Front half of a toy robot's rounded head, about 95 mm wide, 50,000 a year. Sizes: from the neck's axis (side, forward) and the desk (up).

The rear half meets it in the axis plane; screws come from behind at 22 to each side, 56.2 and 105.4 up. A taped glass panel, 80 x 61 x 1.3 mm, leans back 7 degrees about a point 26 forward, 82 up. Behind it sits a 60.3 x 42.7 x 2.4 display that a 70 N push mustn't reach, its middle 2.8 to the right as seen from the front, 80.7 up; its 49 x 36.7 picture is centred side to side on the head. Its carrier is screwed on 14.5 forward, 15 to each side, 56.4 and 105.6 up. The panel's touch tail passes back through the shell 34 to the right, 71.7 up.

A microphone boot needs a 4 mm tube ending 11 forward, 55 up. The neck, 24 mm wide, is screwed on 7 forward, 9 to each side, 55.3 up, and has 3 mm wings from 50.2 up.

Half of each seam piece sits here: ear caps (22.4 x 28.6, 83.9 up, 2 mm tabs), button (17.8 x 12, 2 mm tabs 112.5 up), key board (1.6 thick, 106.6 up).

Everything inside is reached from the open rear, so the shell is one ABS moulding pulled forward, and its ribs and bosses all run fore and aft. The wall is 2.2 mm and most ribs are 1.1 mm at their rear ends, to limit sink marks on the visible skin. Draft brings the longest to about 1.6 mm at the face, and the neck's two rails to 1.9 mm. That is more than the usual 60% of the wall, so faint marks can still show there.

The panel lies in a recess with 0.2 mm of play a side. Behind it a 1 mm ledge, with the tape, keeps the glass 1.5 mm off the display, which drops into its own pocket from behind.

The bosses for the rear half and the neck are long. They are cored from the front to within 1 mm of their pilot holes, and the panel covers the cores.

Slotted ribs hold the seam pieces. The ear slots are 0.04 mm a side tighter than their tabs, so the caps stand by themselves until the rear half closes. A chamfered lip, 1.5 mm long, guides that half on.

The model, in CadQuery:

```python
"""Head front."""

from math import cos, pi, radians, sin, tan
import cadquery as cq

HANDS = (-1, 1)
FORE = (0, -1, 0)
AFT = (0, 1, 0)
WALL, RIB = 2.2, 1.1
DRAFT, BOSS_DRAFT, RIB_DRAFT = 1.5, 1, 0.6
PLAY = 0.15  # a side, round trim in its window
SEAM_GAP = 0.2
LAP, LAP_SKIRT, LAP_PLAY = 1.5, 1.1, 0.1  # the front half's lip in the rear half's rebate
LAP_LEAD, SLOT_LEAD = 0.5, 0.6  # lead-in chamfers on the lip, and at the mouths of slots
ROOT = 36  # ribs and bosses run this far from the seam, into the wall
PILOT_D, BOSS_D = 1.65, 4.1
LEAD_IN = 0.3
LONG_PILOT, CORE_D = 10, 2.2  # a long boss is hollowed from its far end too, up to 1 from the pilot hole
HEAD_OVAL = (47.7, 118.6, 47.0, 77.5, 2.2, 2.85)
PANEL_OVAL = (39.9, 112.4, 51.4, 79.0, 2.3, 2.7)
FACE_Y, FACE_Z, FACE_TILT = -26, 82, 7
HEAD_ROWS = [
    (0, 0, *HEAD_OVAL),
    (-7, 0.3, 47.4, 118.3, 47.2, 77.6, 2.2, 2.85),
    (-14, 0.55, 46.7, 117.7, 47.4, 77.8, 2.2, 2.85),
    (-20, 0.8, 45.7, 116.9, 47.6, 78.1, 2.25, 2.85),
    (-24.5, 1, 44.7, 116.1, 47.8, 78.4, 2.25, 2.85),
    (-26.6, 1, 43.8, 115.5, 48.1, 78.6, 2.3, 2.8),
    (-27.7, 1, 42.4, 114.5, 49.2, 78.8, 2.3, 2.75),
    (-27.3, 1, 40.9, 113.3, 50.5, 79.0, 2.3, 2.7),
    (-25.8, 1, 39.8, 112.3, 51.5, 79.0, 2.3, 2.7),
]
PANEL_T, TAPE_T, LEDGE_T, FACE_PLATE_T = 1.3, 0.5, 1.0, 2.0  # the panel: 1.1 of cover glass, and its touch film
PANEL_PLAY = 0.2
MIC_Z = 55
DISPLAY_DROP = 1  # its middle lies this far under the face's
LCD_W = 60.3
LCD_H = 42.7
LCD_X = 2.8  # driver and tail take up one short edge
WINDOW_W, WINDOW_H = 51, 39  # tape and ledge leave an air gap here: a push on the glass never reaches the display
TOUCH_SLOT_X, TOUCH_SLOT_W, TOUCH_SLOT_H = 34, 3, 5  # for the panel's tail, beside the module
BEZEL_WALL, BEZEL_CORE_Z = 1.2, (54, 99)  # between these heights the bezel is wide, and is cored out from behind
RECESS_DEPTH = PANEL_T + TAPE_T
LCD_DEPTH, FACE_PLATE_DEPTH = RECESS_DEPTH + LEDGE_T, RECESS_DEPTH + FACE_PLATE_T
HEAD_SCREWS = [(hand * 22, z) for hand in HANDS for z in (56.2, 105.4)]  # from the back of the dome
TIE_H = 12  # the rib from a long boss to the head's floor or crown
CARRIER_Y = -14.5
CARRIER_Z = 81
CARRIER_SCREWS = [(hand * 15, z) for hand in HANDS for z in (56.4, 105.6)]
DUCT_D, DUCT_BORE, DUCT_END_Y = 4, 2, -11
EAR_X, EAR_Z, EAR_TILT = 49.3, 83.9, 9
EAR_OVAL = (11.2, 14.3, -14.3, 0, 2.9, 2.7)
EAR_DEPTH, EAR_TAB_REACH, EAR_TAB_W, TAB_T, EAR_RIB_BACK, EAR_RIB_Y = 10, 15, 15, 2, 4, 11.6
EAR_RIBS = (-6, 0, 6)  # slotted ribs along each tab; the outer two keep the cap from rocking
EAR_NIP = 0.04  # a side: the front slots pinch their tab, so that the cap stands
SLOT_PLAY = 0.1  # a side, round a tab in its rib
HEIGHT = 119.7
BUTTON_W = 17.8
BUTTON_L = 12
BUTTON_FOOT_Z = 112.5
BUTTON_TAB_W = 7
BUTTON_TRAVEL, BUTTON_LIFT = 0.7, 0.1  # room under and over the tabs: their slots stop the cap before the switch goes solid
RAIL_X, RAIL_FOOT_Z = 10.8, 103.6
KEY_BOARD_T = 1.6
KEY_BOARD_TABS = (25, 11)
SWITCH_H = 4.3
SPIGOT_D = 24
SPIGOT_FOOT_Z = 42.5
SPIGOT_TOP_Z = 51.3
SPIGOT_WALL = 1.8
WING_W = 14
WING_T = 3
WING_Z = 50.2
WING_RAIL_X, WING_RAIL_T = 14.4, 1.3  # they lie in slotted rails of both shells' floors
FLANGE_Y = -7
FLANGE_SCREWS = [(hand * 9, 55.3) for hand in HANDS]
TOUCH_AT = (-26.3, -9.3)
FACE = cq.Plane((0, FACE_Y, FACE_Z), (1, 0, 0), (0, -cos(radians(FACE_TILT)), sin(radians(FACE_TILT))))
DISPLAY = FACE.toWorldCoords((LCD_X, -DISPLAY_DROP, -LCD_DEPTH))
EAR = cq.Plane((EAR_X, 0, EAR_Z), AFT, (cos(radians(EAR_TILT)), 0, sin(radians(EAR_TILT))))
EARS = [cq.Location(EAR), cq.Location((0, 0, 0), (0, 0, 1), 180) * cq.Location(EAR)]
KEY_BOARD_Z = BUTTON_FOOT_Z - SWITCH_H - KEY_BOARD_T
TOUCH_SLOT_Z = CARRIER_Z + TOUCH_AT[1]
CORNERS = ((-1, -1), (1, -1), (1, 1), (-1, 1))


def slope(degrees):
    return tan(radians(degrees))


def group(solids):
    return cq.Workplane().newObject(solids)


def ahead_of(plane, depth=0.0):
    """All that lies before the plane, moved back by depth."""
    return cq.Workplane(plane).workplane(offset=-depth).rect(4 * HEIGHT, 4 * HEIGHT).extrude(HEIGHT)


def steered(rows, t):
    """The row at t on the cubic B-spline that the rows steer; it starts on the first and ends on the last."""
    rows = [[2 * a - b for a, b in zip(rows[0], rows[1])], *rows, [2 * a - b for a, b in zip(rows[-1], rows[-2])]]
    if t < 0:
        return [a + t * (b - a) for a, b in zip(rows[1], rows[2])]
    k = min(int(t), len(rows) - 4)
    f = t - k
    weights = ((1 - f) ** 3, 3 * f**3 - 6 * f**2 + 4, -3 * f**3 + 3 * f**2 + 3 * f + 1, f**3)
    return [sum(w * v for w, v in zip(weights, column)) / 6 for column in zip(*rows[k : k + 4])]


def superellipse(angle, fullness):
    c, s = cos(angle), sin(angle)
    r = (abs(c) ** fullness + abs(s) ** fullness) ** (-1 / fullness)
    return r * c, r * s


def oval(sizes, grown=0.0, count=32):
    """Points (across, up) round an oval, from its bottom."""
    half, top, bottom, widest, above, below = sizes
    points = []
    for k in range(count):
        angle = 2 * pi * (k / count - 0.25)
        high, fullness = (top - widest, above) if sin(angle) > 0 else (widest - bottom, below)
        u, v = superellipse(angle, fullness)
        points.append(((half + grown) * u, widest + (high + grown) * v))
    return points


def ring(points):
    """The closed spline through the points."""
    edge = cq.Edge.makeSpline([cq.Vector(*p) for p in points], periodic=True, parameters=list(range(len(points) + 1)))
    return cq.Wire.assembleEdges([edge])


def pin(start, way, length, d, draft):
    """A round boss or hole that widens by its draft as it runs from start along way."""
    return cq.Solid.makeCone(d / 2, d / 2 + length * slope(draft), length, cq.Vector(*start), cq.Vector(*way))


def pilot(start, way, depth):
    """The hole for a thread-forming screw, with its lead-in."""
    return pin(start, way, depth, PILOT_D, -RIB_DRAFT).fuse(pin(start, way, 2 * LEAD_IN, PILOT_D + 2 * LEAD_IN, -45))


def stack(plane, rows):
    """The ruled solid through rectangles, each given by its height over the plane, and its w and h."""
    wires = [
        cq.Wire.makePolygon([plane.toWorldCoords((u * w / 2, v * h / 2, at)) for u, v in CORNERS], close=True)
        for at, w, h in rows
    ]
    return cq.Solid.makeLoft(wires, True)


def block(plane, w, h, length, draft=RIB_DRAFT):
    """A rib or slot of w x h on the plane that widens by its draft along the plane's normal."""
    more = 2 * length * slope(draft)
    return stack(plane, [(0, w, h), (length, w + more, h + more)])


def rib(x, z, w, h, tip):
    """A rib of the shell, w x h about (x, z) at its tip, that runs from y = tip into the wall."""
    return block(cq.Plane((x, tip, z), (1, 0, 0), FORE), w, h, ROOT + tip)


def boss(x, z, tip, d=BOSS_D, draft=BOSS_DRAFT):
    return pin((x, tip, z), FORE, ROOT + tip, d, draft)


def flared(plane, w, h, long, lead):
    """A drafted slot, w x h at its end on the plane, whose mouth lies long further on and is chamfered by lead."""
    mouth = h + 2 * (long - lead) * slope(RIB_DRAFT)
    rows = ((0, h), (long - lead, mouth), (long + 0.2, mouth + 2 * (lead + 0.2)), (long + 4 * LAP, mouth + 2 * (lead + 0.2)))
    return stack(plane, [(at, w, high) for at, high in rows])


def slot(x, z0, z1, depth, w=3):
    """The slot for a tab in a rib at x: z0 to z1 high at its end, which lies depth from the seam. The ribs end with the lip."""
    plane = cq.Plane((x, -depth, (z0 + z1) / 2), (1, 0, 0), AFT)
    return flared(plane, w, z1 - z0, depth + LAP, SLOT_LEAD)


def seam_hole(w, long, z0, z1):
    """The front half's share of the upright hole for a round or oval piece on the seam; it runs straight on through the lip."""
    a, b = w / 2 + PLAY, long / 2 + PLAY
    start = cq.Workplane("XY", origin=(0, 0, z0)).moveTo(-a, 0)
    arc = start.threePointArc((0, -a), (a, 0)) if w == long else start.ellipseArc(a, b, 180, 360)
    return arc.lineTo(a, 2 * LAP).lineTo(-a, 2 * LAP).close().extrude(z1 - z0).val()


def on_face(points, depth, share=1.0, y=FACE_Y):
    """Points (x, z) carried along y on to the tilted plane that lies depth behind the panel's front."""
    return [(x, y + depth / cos(radians(FACE_TILT)) + share * slope(FACE_TILT) * (z - FACE_Z), z) for x, z in points]


def face_plate():
    """What closes the head's front behind the panel; it leaves a groove behind the bezel on each side."""
    wide = HEAD_OVAL[0]
    outline = ring([(x, -ROOT, z) for x, z in oval(PANEL_OVAL, PANEL_PLAY + BEZEL_WALL)])
    plate = cq.Workplane(obj=cq.Solid.extrudeLinear(outline, [], cq.Vector(0, ROOT, 0)))
    for z0, z1 in ((HEAD_OVAL[2], BEZEL_CORE_Z[0]), (BEZEL_CORE_Z[1], HEAD_OVAL[1])):
        plate = plate.union(
            cq.Workplane("XY", origin=(0, -ROOT, z0)).box(2 * wide, ROOT, z1 - z0, centered=(True, False, False))
        )
    return plate.intersect(ahead_of(FACE, FACE_PLATE_DEPTH))


def head_skin(wall=0.0):
    """The solid front half of the head, or with wall its room. Both run on past the seam."""
    half, top, bottom = HEAD_OVAL[:3]
    middle, high = (top + bottom) / 2, (top - bottom) / 2
    last = 13 if wall else 3 * (len(HEAD_ROWS) - 1)
    sections = []
    for k in range(-1, last + 1):
        y, share, *sizes = steered(HEAD_ROWS, k / 3 if k >= 0 else -0.4)
        points = [(x * (1 - wall / half), middle + (z - middle) * (1 - wall / high)) for x, z in oval(sizes)]
        sections.append(ring(on_face(points, 0, share, y)))
    skin = cq.Workplane(obj=cq.Solid.makeLoft(sections))
    if wall:
        skin = skin.cut(ahead_of(FACE, RECESS_DEPTH)).cut(face_plate())
    return skin


def head_lap():
    """The front half's chamfered lip."""
    # y and inset from the skin
    rows = [(-SEAM_GAP / 2, LAP_SKIRT + LAP_PLAY), (LAP - LAP_LEAD, LAP_SKIRT + LAP_PLAY), (LAP, LAP_SKIRT + LAP_PLAY + LAP_LEAD)]
    return cq.Solid.makeLoft([ring([(x, y, z) for x, z in oval(HEAD_OVAL, -inset)]) for y, inset in rows], True)


def ear_prism(grown, z0, z1):
    """The ear cap's drafted outline, from z0 to z1 over its crown."""
    heights = [z0 + (z1 - z0) * k / 4 for k in range(5)]
    return cq.Solid.makeLoft([ring([(u, v, z) for u, v in oval(EAR_OVAL, grown - (z + 2) * slope(DRAFT))]) for z in heights])


def ear_slot(hand):
    """The slot for the front tab of an ear cap."""
    way, depth = -hand, EAR_TAB_REACH + PLAY
    plane = cq.Plane((way * depth, 0, TAB_T / 2 - EAR_DEPTH), (0, 1, 0), (-way, 0, 0))
    return flared(plane, EAR_TAB_W, TAB_T - 2 * EAR_NIP, depth - EAR_RIB_Y, SLOT_LEAD).moved(EARS[hand < 0])


def head_room():
    """The hollow of the head shell, less its ribs and bosses."""
    ear_backs = [EAR.toWorldCoords((0, up, -EAR_DEPTH)) for up in EAR_RIBS]
    tip, wing_top = 2 * LAP, WING_Z + WING_T
    rail_top = WING_Z + SPIGOT_WALL  # in front the rail is only notched
    ribs = []
    for hand in HANDS:
        ribs.append(rib(hand * RAIL_X, (RAIL_FOOT_Z + HEIGHT) / 2, RIB, HEIGHT - RAIL_FOOT_Z, tip))
        ribs.append(rib(hand * WING_RAIL_X, (HEAD_OVAL[2] + rail_top) / 2, WING_RAIL_T, rail_top - HEAD_OVAL[2], tip))
        ribs += [rib(hand * (back.x + EAR_DEPTH - EAR_RIB_BACK), back.z, 2 * EAR_DEPTH, RIB, -EAR_RIB_Y) for back in ear_backs]
    for spots, end, tie_end in ((HEAD_SCREWS, tip, -LAP), (FLANGE_SCREWS, FLANGE_Y, FLANGE_Y - 2)):
        for x, z in spots:
            ribs.append(boss(x, z, end, draft=RIB_DRAFT))
            ribs.append(rib(x, z + (TIE_H if z > FACE_Z else -TIE_H) / 2, RIB, TIE_H, tie_end))
    ribs += [boss(x, z, CARRIER_Y) for x, z in CARRIER_SCREWS]
    ribs.append(boss(0, MIC_Z, DUCT_END_Y, DUCT_D, RIB_DRAFT))
    # slots for the button's tabs, the key board, the spigot's wings and the ear caps' tabs
    slots = []
    for hand in HANDS:
        slots += [
            slot(hand * RAIL_X, BUTTON_FOOT_Z - BUTTON_TRAVEL, BUTTON_FOOT_Z + TAB_T + BUTTON_LIFT, BUTTON_TAB_W / 2 + PLAY),
            slot(hand * RAIL_X, KEY_BOARD_Z, KEY_BOARD_Z + KEY_BOARD_T + 2 * SLOT_PLAY, KEY_BOARD_TABS[1] / 2 + PLAY),
            slot(hand * WING_RAIL_X, WING_Z - SLOT_PLAY, wing_top + SLOT_PLAY, WING_W / 2 + SLOT_PLAY),
            ear_slot(hand),
        ]
    return head_skin(WALL).cut(group(ribs).combine().cut(group(slots)))


def face_opening(x, z, w, h, depth):
    """The flat outline of a window of w x h about (x, z), at that depth of the face."""
    corners = [(x + u * w / 2, z + v * h / 2 * cos(radians(FACE_TILT))) for u, v in CORNERS]
    return cq.Wire.makePolygon([cq.Vector(*p) for p in on_face(corners, depth)], close=True)


def display_pocket():
    """The picture's window, the slot for the panel's tail, and behind them the module's pocket with its lead-in."""
    z, w, h = DISPLAY.z, LCD_W + 2 * PANEL_PLAY, LCD_H + 2 * PANEL_PLAY
    through = cq.Vector(0, TAPE_T + FACE_PLATE_T + 0.2, 0)
    openings = ((0, z, WINDOW_W, WINDOW_H), (TOUCH_SLOT_X, TOUCH_SLOT_Z, TOUCH_SLOT_W, TOUCH_SLOT_H))
    rows = ((0, LCD_DEPTH), (0, FACE_PLATE_DEPTH - LEAD_IN), (2 * LEAD_IN, FACE_PLATE_DEPTH + LEAD_IN))
    return [
        *[cq.Solid.extrudeLinear(face_opening(*sizes, PANEL_T), [], through) for sizes in openings],
        cq.Solid.makeLoft([face_opening(LCD_X, z, w + 2 * more, h + 2 * more, depth) for more, depth in rows], True),
    ]


def head_windows():
    """What passes through the head shell's wall, and opens toward the seam: ears, button and neck."""
    return [
        *[ear_prism(PLAY, -EAR_DEPTH - SLOT_PLAY, 2).moved(ear) for ear in EARS],
        seam_hole(BUTTON_W, BUTTON_L, BUTTON_FOOT_Z, HEIGHT),
        seam_hole(SPIGOT_D, SPIGOT_D, SPIGOT_FOOT_Z, SPIGOT_TOP_Z + SLOT_PLAY),
    ]


def head_holes():
    """Pilot holes, the microphone's duct and the display's pocket, all entered from inside."""
    return [
        *[pilot((x, y, z), FORE, LONG_PILOT) for spots, y in ((HEAD_SCREWS, LAP), (FLANGE_SCREWS, FLANGE_Y)) for x, z in spots],
        *[pilot((x, CARRIER_Y, z), FORE, 5.3 if z > FACE_Z else 11) for x, z in CARRIER_SCREWS],
        pin((0, DUCT_END_Y, MIC_Z), FORE, 17, DUCT_BORE + 0.2, -RIB_DRAFT),
        *display_pocket(),
    ]


def head_recesses():
    """What is sunk into the head shell from outside: the panel's recess, and under it the cores of the long bosses."""
    outline = ring(on_face(oval(PANEL_OVAL, PANEL_PLAY), RECESS_DEPTH))
    recesses = [cq.Solid.extrudeLinear(outline, [], cq.Vector(0, -5, 0))]
    for spots, end in ((HEAD_SCREWS, LAP), (FLANGE_SCREWS, FLANGE_Y)):
        y = end - LONG_PILOT - 1
        recesses += [pin((x, y, z), FORE, ROOT + y, CORE_D, RIB_DRAFT) for x, z in spots]
    return recesses


# where the outer wall ends; the normal points into the front half
seam_plane = cq.Plane((0, -SEAM_GAP / 2, 0), (1, 0, 0), FORE)

result = (
    head_skin()
    .intersect(ahead_of(seam_plane))
    .union(head_lap())
    .cut(head_room())
    .cut(group(head_windows() + head_holes()))
    .cut(group(head_recesses()))
)
```
